Guests should see their order through the closed door of the delivery robot's bay. The door slides round the robot's vertical axis and vanishes beside the opening, so its window has to be curved about that axis.

The opening is 282 mm wide and 368 high. Around it, the body's frame has its back face at radius 230, with brush seals that reach inward. Behind the door, fixed parts of the bay come out to radius 220. Plastic rails will be moulded to suit your top and bottom edges and are glued on; the floors of their channels are 411 mm apart, and each channel is 8.5 mm deep. A person may push on the middle with 100 N. It gets wiped daily with mild cleaner.

We build 2,000 robots a year, and tooling has to stay cheap.

Clear acrylic sheet arrives already polished, so it only has to be laser-cut flat and bent hot over a form. That avoids a large polished mould.

The curve lies in the 10 mm between bay and frame: inner face at radius 223, outer at 226. This leaves 3 mm to the fixed parts inside and 4 mm for the brushes outside. The pane covers 41 degrees to each side. Its edges then stand 148 mm from the middle, 7 mm behind the opening's edge, so no gap shows when it is shut.

It is 411 mm high and plain all over: no holes, where acrylic would crack first, because the rails are bonded.

For the push, I count only a flat strip 200 mm wide between the rails: 100 N × 394/4 = 9.9 N m, so 33 MPa at 3 mm thickness, about half of acrylic's strength. The curve stiffens it further.

CAD program (FreeCAD, mm):

```python
"""Door pane."""

from math import cos, radians, sin

import FreeCAD as App
import Part
from FreeCAD import Vector

PLATE_T = 3
BASE_T = 5
BASE_Z = 65
POST_LENGTH = 108
UPRIGHT_LENGTH = 438
BASE_TOP = BASE_Z + BASE_T
DECK_Z = BASE_TOP + POST_LENGTH
DECK_TOP = DECK_Z + PLATE_T
FLOOR_Z = DECK_TOP + POST_LENGTH
FLOOR_TOP = FLOOR_Z + PLATE_T
HEAD_Z = FLOOR_TOP + UPRIGHT_LENGTH


def around(angle, radius):
    """The place at that angle from the front."""
    return Vector(radius * sin(radians(angle)), -radius * cos(radians(angle)), 0)


PANE_RADIUS, PANE_T, PANE_ANGLE = 223, 3, 41
TRACK_HEIGHT = 10
RAIL_SKIN = 2.5
RAIL_LOW = FLOOR_TOP + TRACK_HEIGHT
RAIL_HIGH = HEAD_Z - TRACK_HEIGHT - 2
PANE_HEIGHT = RAIL_HIGH - RAIL_LOW - 2 * RAIL_SKIN
UP = Vector(0, 0, 1)


def sector(inner, outer, half_angle):
    """A piece of a ring, centred on the front."""
    edges = [
        Part.Arc(*[around(a, outer) for a in (-half_angle, 0, half_angle)]).toShape(),
        Part.LineSegment(around(half_angle, outer), around(half_angle, inner)).toShape(),
        Part.Arc(*[around(a, inner) for a in (half_angle, 0, -half_angle)]).toShape(),
        Part.LineSegment(around(-half_angle, inner), around(-half_angle, outer)).toShape(),
    ]
    return Part.Face(Part.Wire(edges))


pane = sector(PANE_RADIUS, PANE_RADIUS + PANE_T, PANE_ANGLE).extrude(UP * PANE_HEIGHT)

result = pane
Part.show(result)
```
